This is the fixed housing of a sewer camera's roll axis, 200 a year. Distances run forward from the face of the mount behind it.
- Mount: 49.95 mm spigot, 11 long, sealed by a 1.5 mm O-ring; three M2.5 threads in it at 90°, 210°, 330°, distance 3.8.
- Crossed roller bearing 20×36×8 with a split outer ring, rear face at 50.5. It goes in from behind and must be clamped axially by a motor plate in the 50 mm bore, with M2.5 screws at 30°, 150°, 270° on 21.5 mm radius.
- Rotating shaft 24 mm ahead of the bearing, with a 24×35×7 lip seal and an X-ring (2 mm gland).
- Rotating flange, 89 mm across, rear face at 70. Its six M2.5 × 10 screws, on 41 mm radius, are driven from the barrel's side after assembly.
- A 5 × 5 mm magnet, which marks the roll axis' home position, faces the flange at 270° on 25 mm radius.
- The camera ahead weighs about 1 kg. Nitrogen fills barrel and camera, and the seals must hold it in. 1 bar outside, grit.

Bearing, seals and spigot must share one axis, so the barrel is turned from aluminium bar. The bore and bearing seat are cut together from the rear, the seal bores from the front.

The seat is 7.8 mm deep for an 8 mm ring. The ring stands 0.2 mm proud, so the motor plate lands on it and not on the barrel, and its screws really clamp the split ring. Ahead of the seat come the X-ring's gland and then the lip seal, which meets the dirt first.

The neck is 56 mm across, a 3 mm wall that just takes the countersunk mount screws; at the O-ring groove 1.85 mm remains. It widens in a cone to 84 mm, which gives the bearing and seals thick metal, and ends 0.5 mm short of the flange.

At 84 mm the barrel would cover the flange's screws. Six milled flutes, 6.4 mm wide, start 17 mm behind the flange and let screw and driver in.

The part in CadQuery (millimetres):

```python
"""Camera barrel."""

import math
import cadquery as cq

THREAD_PITCH = {1.6: 0.35, 2: 0.4, 2.5: 0.45, 3: 0.5, 4: 0.7, 5: 0.8, 6: 1, 8: 1.25, 13: 1, 16: 1.5, 20: 1.5}
CLEARANCE = {1.6: 1.8, 2: 2.4, 2.5: 2.9, 3: 3.4, 4: 4.5, 5: 5.5, 6: 6.6}
SUNK_HEAD = 2.24  # head diameter of a countersunk screw, in thread diameters
DRILL_POINT = 140
LEAD_IN = 0.5
GROOVE = (2, 1.15)
X_GLAND = (2, 1.55)
MAGNET_D, MAGNET_L = 5, 5
SPIGOT_L = 11
BARREL_SCREW_Z = 3.8
BARREL_SCREWS = (90, 210, 330)
NECK_D, BARREL_BORE, NECK_L, BARREL_D, BARREL_CONE, BARREL_L = 56, 50, 35, 84, 62, 69.5
ROLL_BEARING = (20, 36, 8)
ROLL_BEARING_Z = 50.5
ROLL_SEAL = (24, 35, 7)
ROLL_HOME = (0, -25)
ROLL_PLATE_SCREW_R = 21.5
ROLL_BEARING_PROUD = 0.2  # the split outer ring stands so far out of its seat, so that the plate's screws clamp it
FLANGE_SCREW_R = 41


def polar(radius, degrees):
    return radius * math.cos(math.radians(degrees)), radius * math.sin(math.radians(degrees))


def ring_of(radius, count, first=0):
    return [polar(radius, first + 360 * k / count) for k in range(count)]


def turned(profile, origin=(0, 0, 0)):
    """Revolves corners (radius, z) about the z axis through origin."""
    return cq.Workplane("XZ", origin=origin).polyline(profile).close().revolve(360, (0, 0, 0), (0, 1, 0))


def tap_profile(size, depth):
    """A blind thread; the tap drill goes 1.6 pitches deeper."""
    core = size - THREAD_PITCH[size]
    drill = depth + 1.6 * THREAD_PITCH[size]
    tip = drill + core / 2 / math.tan(math.radians(DRILL_POINT / 2))
    return [(0, 0), (size / 2, 0), (size / 2, depth), (core / 2, depth), (core / 2, drill), (0, tip)]


ROLL_GLAND_Z, ROLL_SHOULDER_Z = BARREL_L - ROLL_SEAL[2] - X_GLAND[0], ROLL_BEARING_Z + ROLL_BEARING_PROUD


def barrel_profile():
    (_, seat, width), (track, seal, seal_w), r, out = ROLL_BEARING, ROLL_SEAL, BARREL_BORE / 2, BARREL_D / 2
    lip, ring, gland, wall = ROLL_BEARING_Z + width, SPIGOT_L - 3.7, track / 2 + X_GLAND[1], track / 2 + 0.1
    return [(r + 0.7, 0), (NECK_D / 2, 0), (NECK_D / 2, NECK_L), (out, BARREL_CONE), (out, BARREL_L - 0.5), (out - 0.5, BARREL_L),
            (seal / 2 + LEAD_IN, BARREL_L), (seal / 2, BARREL_L - LEAD_IN), (seal / 2, BARREL_L - seal_w), (gland, BARREL_L - seal_w), (gland, ROLL_GLAND_Z), (wall, ROLL_GLAND_Z),
            (wall, lip + 0.5), (15.5, lip + 0.5), (15.5, lip), (seat / 2, lip), (seat / 2, ROLL_SHOULDER_Z + LEAD_IN), (seat / 2 + LEAD_IN, ROLL_SHOULDER_Z), (r, ROLL_SHOULDER_Z),
            (r, ring + GROOVE[0]), (r + GROOVE[1], ring + GROOVE[0]), (r + GROOVE[1], ring), (r, ring), (r, 0.7)]


ROLL_PLATE_SCREWS = ring_of(ROLL_PLATE_SCREW_R, 3, 30)
FLUTE_END = BARREL_CONE - 9

barrel = turned(barrel_profile())

for x, y in ROLL_PLATE_SCREWS:
    barrel = barrel.cut(turned(tap_profile(2.5, 4.7), (x, y, ROLL_SHOULDER_Z)))

for a in BARREL_SCREWS:
    face = cq.Plane(origin=(*polar(NECK_D / 2, a), BARREL_SCREW_Z), xDir=(0, 0, 1), normal=(*polar(1, a), 0))
    barrel = (
        barrel.copyWorkplane(cq.Workplane(face))
        .pushPoints([(0, 0)])
        .cskHole(CLEARANCE[2.5], SUNK_HEAD * 2.5, 90, depth=3.5)
    )

# The rotating flange's screws go in along these.
flutes = (
    cq.Workplane("XY", origin=(0, 0, FLUTE_END))
    .polarArray(1.1 * FLANGE_SCREW_R, 0, 360, 6)
    .slot2D(0.2 * FLANGE_SCREW_R + 2 * 3.2, 2 * 3.2)
    .extrude(BARREL_L - FLUTE_END)
)
barrel = barrel.cut(flutes)

barrel = (
    barrel.copyWorkplane(cq.Workplane("XY", origin=(0, 0, BARREL_L)))
    .pushPoints([ROLL_HOME])
    .hole(MAGNET_D + 0.1, MAGNET_L + 0.2)
)

result = barrel
```
